Design the point by which a farm loader lifts a milking robot of up to 900 kg. One sits at each end of the machine's top beam, a stainless square tube 80 x 80 mm with a 4 mm wall, and must also close that end against water and dirt. The two share the load, so each takes 4.4 kN straight up. A shackle with a pin of up to 25 mm has to pass through above the beam's top face. The yearly need is 4,000, for use in a wet barn.

One plate can do both jobs: its lower 80 x 80 mm closes the tube, and an ear rises 62 mm above the beam. I laser-cut it from 8 mm stainless 304 and weld it round the tube's end, so there is no fold and no separate cap.

The hole is 30 mm, which gives a 25 mm pin play. It lies 34 mm above the beam and in the middle of the 56 mm wide ear, with 13 mm of metal at each side and on top. The net section is 2 x 13 x 8 = 208 mm², so 4.4 kN gives 21 MPa. That leaves a wide margin for jerks. The ear's top corners have a 27 mm radius, which keeps them off the sling.

The model, in FreeCAD:

```python
"""Lifting eye."""

import math
import FreeCAD as App
import Part
from FreeCAD import Vector

PLATE = 8
BEAM = 80


def make_lifting_eye():
    """Closes the end of the top beam."""
    r = 27
    c = r * math.cos(math.radians(45))
    top = 142 - r

    right_start, right_end = Vector(40, 0, top), Vector(40 - r, 0, 142)
    right_mid = Vector(40 - r + c, 0, top + c)
    left_start, left_end = Vector(-16 + r, 0, 142), Vector(-16, 0, top)
    left_mid = Vector(-16 + r - c, 0, top + c)

    edges = [
        Part.LineSegment(Vector(-40, 0, 0), Vector(40, 0, 0)),
        Part.LineSegment(Vector(40, 0, 0), right_start),
        Part.Arc(right_start, right_mid, right_end),
        Part.LineSegment(right_end, left_start),
        Part.Arc(left_start, left_mid, left_end),
        Part.LineSegment(left_end, Vector(-16, 0, BEAM)),
        Part.LineSegment(Vector(-16, 0, BEAM), Vector(-40, 0, BEAM)),
        Part.LineSegment(Vector(-40, 0, BEAM), Vector(-40, 0, 0)),
    ]
    profile = Part.Face(Part.Wire([e.toShape() for e in edges]))
    eye = profile.extrude(Vector(0, -PLATE, 0))
    hole = Part.makeCylinder(30 / 2, PLATE + 2, Vector(12, 1, 114), Vector(0, -1, 0))
    return eye.cut(hole)


result = make_lifting_eye()
Part.show(result)
```
